Lid over the motor compartment of a spray robot's elbow.

- A motor 60 mm square and 175 mm long must come out when the lid is off.
- The opening below is 222 × 132 mm with 6 mm corner radii, in a flat machined seat. The seat is recessed, and takes a lid of up to 251 × 161 mm with 20 mm corners.
- The seat can take M4 threads anywhere on its land. The metal there is 11 mm thick, and the threads go right through it.
- Purge air inside, at most 5 mbar over the booth's pressure. The lid is bedded in sealant.
- Overspray settles on top and is wiped off with solvent.
- Dealers' fitters open it with hand tools.
- 80 needed a year.

A flat plate is enough: 5 mbar on the opening lifts it with 500 × 0.222 × 0.132 = 15 N. I use 4 mm aluminium sheet, laser-cut and painted. It needs no tool, and it is thick enough to sink an M4 head fully, with 1.8 mm left under the cone.

The plate is 250 × 160 mm with 20 mm corners, which leaves 0.5 mm of play round it in the recess and laps the opening by 14 mm.

Six screws hold it. Four lie near the corners, at ±112 and ±68 mm from the middle. The other two sit halfway along the long sides, at ±73 mm. At 68 mm their threads would touch the opening's edge at 66 mm. At 73 mm, 5 mm of metal remains. All heads are countersunk, so the top wipes clean.

CAD program (CadQuery, mm):

```python
"""Top cover."""

import cadquery as cq

CLEARANCE = {3: 3.4, 4: 4.5, 5: 5.5, 6: 6.6, 8: 9, 10: 11, 12: 13.5, 16: 17.5}
SUNK_HEAD = 2.24


def grid(xs, ys):
    return [(x, y) for x in xs for y in ys]


def corners(x, y):
    return grid((-x, x), (-y, y))


size = 4
thick = 4
spots = corners(112, 68) + grid((0,), (-73, 73))

result = (
    cq.Workplane("XY")
    .box(250, 160, thick, centered=(True, True, False))
    .edges("|Z")
    .fillet(20)
    .faces(">Z")
    .workplane(origin=(0, 0, thick))
    .pushPoints(spots)
    .cskHole(CLEARANCE[size], SUNK_HEAD * size, 90)
)
```
